- Joins the front and rear leg at one end of a hall table, low down, and carries one end of the shelf.
- Datum: centre line of the leg mortises, 228 mm above the floor.
- The leg faces are 228 mm apart, with mortises 33.2 high, 8.2 wide and 23 deep. The legs' outer faces are 15 mm outside the datum.
- The shelf is 200 wide and 18 thick, centred on the datum height and midway between the legs. Its shoulder stops 10 mm inside the datum. Beyond that, a dry tongue 170 wide, 8 thick and 8 long, and a glued middle tenon 60 wide, 8 thick and 14 long.
- The shelf's width changes by about 1% over the year.
- Load: 150 N, if everything stands at this end.
- At least 150 mm must stay clear above the floor.
- Books shouldn't slide off the end.
- 48 a year.

Walnut, 20 mm thick and 45 mm high, with its grain running from leg to leg. The board rises 13.5 mm above the shelf and so forms a low stop for books. Its underside is 205 mm above the floor.

With the whole 150 N at mid-length, bending is 150 x 228 / 4 = 8,550 N·mm. Over a section modulus of 20 x 45² / 6 = 6,750 mm³ that is 1.3 MPa. The shelf's housing lies at mid-height, where it costs almost no strength.

The housing is a routed slot 184 mm long and 9 mm deep. Allowing for its round ends, the tongue has nearly 4 mm to swell each way and needs less than 1 mm. Only the 60 mm tenon is glued. Its mortise is 15 mm deep and leaves 5 mm of wood, so nothing shows outside.

Tenons 33 mm high and 22 mm long enter the legs, with shoulders all round. The long edges are rounded to 3 mm.

CAD program (CadQuery, mm):

```python
"""Stretcher, drawn lying on its outer face: x runs from leg to leg, y is up and +z points to the shelf.

The origin is on the datum line, midway between the legs.
"""

import cadquery as cq

SWELL = 3  # room each way for movement across the grain
SPAN_Y = 228
BOARD = 20  # thickness of the stretcher
STRETCHER_H = 45
ROUND = 3
FIT, GLUE_ROOM = 0.2, 1  # play across a joint, and room under a tenon
TENON_T = 8
TENON_L = 22
STRETCHER_TENON_W = 33
RELIEF_D, RELIEF_IN = 5, 1.6  # cutter reliefs in the corners
SHELF_TONGUE_W, SHELF_TONGUE_L, SHELF_TENON_W, SHELF_TENON_L = 170, 8, 60, 14
SHELF_GROOVE_L = SHELF_TONGUE_W + TENON_T + 2 * SWELL


def relief_pitch(size):
    return size + FIT - 2 * RELIEF_IN


def mortise(tenon_w, tenon_l):
    """The room for a square tenon, below z = 0, with corners relieved for the cutter."""
    outline = (
        cq.Sketch()
        .rect(tenon_w + FIT, TENON_T + FIT)
        .rarray(relief_pitch(tenon_w), relief_pitch(TENON_T), 2, 2)
        .circle(RELIEF_D / 2)
        .reset()
        .clean()
    )
    return cq.Workplane("XY").placeSketch(outline).extrude(-tenon_l - GLUE_ROOM)


board = (
    cq.Workplane("XY")
    .box(SPAN_Y, STRETCHER_H, BOARD)
    .edges("|X")
    .fillet(ROUND)
    .union(cq.Workplane("XY").box(SPAN_Y + 2 * TENON_L, STRETCHER_TENON_W, TENON_T))
)

# housing for the shelf
groove = (
    cq.Workplane("XY", origin=(0, 0, BOARD / 2))
    .slot2D(SHELF_GROOVE_L, TENON_T + FIT)
    .extrude(-SHELF_TONGUE_L - GLUE_ROOM)
)

result = board.cut(groove).cut(
    mortise(SHELF_TENON_W, SHELF_TENON_L).translate((0, 0, BOARD / 2))
)
```
